Liquid enters a spray head off-centre, but its spinning disc must be fed at the middle to throw an even ring of droplets. Design the piece that leads it there. Take depths from the underside of the fixed hood. Up to 5 L/min falls from a 5 mm hole, 31 mm from the axis; round it the valve's barb, 8.7 mm across, stands 1.8 mm down from the hood. The hood's inside is 73.0 mm across at the top and 73.6 mm at 14.5 mm depth, and two holes for 2.9 mm screws lie at 22.5 mm by 22.5 mm, on opposite sides of the axis. The disc's hub is 12 mm across and begins at 18.5 mm. Its floor is at 29 mm, with vanes 2 mm high from a radius of 14 mm outward. It spins at up to 16,000 rpm and must never touch. The liquid may hold solvents and grit. Make 4,000 a year.

A funnel does this without moving parts. Its rim lies 0.15 mm inside the hood's wall, so nearly all the liquid lands in it. The cone falls inward at about 18° and ends in a short spout round the disc's hub.

The spout is 20.4 mm across inside. Between it and the hub about 210 mm² stay open, so 5 L/min passes at only 0.4 m/s, and grit goes through. It ends 25.5 mm down: 3.5 mm above the disc's floor, 1.5 mm above the vanes and 2.2 mm inside them.

I mould it in acetal, which takes up little water and so keeps these gaps. The walls are mostly about 1.5 to 1.9 mm, and the inside corners are rounded. Two posts rise from the cone to the hood, with holes for thread-forming screws. The gate sits on a small flat at the rim, so its stub stays clear of the hood.

CAD program (build123d, mm):

```python
"""Feed collar. Its z points up along the disc's axis; the underside of the hood is at z = -372.5."""

import math
from build123d import *

DRAFT = 1
POT_Z = (-370, -294, -264)
COLLAR_SCREWS = [(-22.5, 22.5), (22.5, -22.5)]
COLLAR_FLAT = 36.1  # the collar's gate lies on this flat, clear of the hood
HOOD_R = (39, 46)
HOOD_Z = (-386, -397)


def outline(points, radius=0.0):
    """The radius rounds all corners; a point (x, y, radius) rounds its own."""
    corners = [tuple(point[:2]) for point in points]
    anticlockwise = sum(x * v - y * u for (x, y), (u, v) in zip(corners, [*corners[1:], corners[0]])) > 0
    with BuildSketch() as sketch:
        Polygon(*(corners if anticlockwise else corners[::-1]), align=None)
        if radius:
            fillet(sketch.vertices(), radius)
        for x, y, own in [point for point in points if len(point) == 3]:
            fillet(sketch.vertices().sort_by_distance((x, y, 0))[0], own)
    return sketch.sketch


def box(x0, x1, y0, y1, radius=0.0):
    return outline([(x0, y0), (x1, y0), (x1, y1), (x0, y1)], radius)


def disc(x, y, d):
    return Face(Wire.make_circle(d / 2, Plane((x, y, 0))))


def prism(sketch, start, end, draft=0.0, plane=Plane.XY, blend=0.0):
    """The sketch drawn out from start to end along the plane's normal; it narrows by the draft as it goes, and blend rounds the edges of its end."""
    face, way = (plane.offset(start) * sketch).face(), plane.z_dir * (end - start)
    solid = Solid.extrude_taper(face if face.normal_at().dot(way) > 0 else -face, way, draft) if draft else Solid.extrude(face, way)
    return solid.fillet(blend, solid.edges().group_by(Axis((0, 0, 0), way))[-1]) if blend else solid


def pocket(sketch, start, end, draft=DRAFT, plane=Plane.XY, blend=0.0):
    add(prism(sketch, start, end, draft, plane, blend), mode=Mode.SUBTRACT)


def lean(length, draft=DRAFT):
    return abs(length) * math.tan(math.radians(draft))


def turned(profile, mode=Mode.ADD):
    """Revolves a profile of (radius, z) about z."""
    revolve(Plane.XZ * outline(profile), Axis.Z, mode=mode)


# A funnel inside the hood leads the liquid to the middle of the disc
r, top, step = HOOD_R[0], POT_Z[0] - 2.5, HOOD_Z[0] - 1
wall = lambda z: r - 2.5 + 0.3 * (top - z) / (top - step) - 0.15
with BuildPart() as cone:
    turned([(0, top), (r - 3, top), (r - 3, step + 2.6), (12, step - 5.4), (0, step - 5.4)])
with BuildPart() as collar:
    turned([(wall(top - 2), top - 2), (wall(step + 2), step + 2), (12, step - 6, 0.8), (11.8, step - 11), (10.2, step - 11), (10.4, step - 4.6), (r - 4.2, step + 3.4, 0.8), (r - 4.1, top - 2)])
    for x, y in COLLAR_SCREWS:
        add(prism(disc(x, y, 6.8), step - 1, top, DRAFT) & cone.part)
        pocket(disc(x, y, 2.4), top, top - 10, 0.5)
    pocket(box(COLLAR_FLAT - lean(top - step - 2), r + 5, -10, 10), top, step)

result = collar.part
```
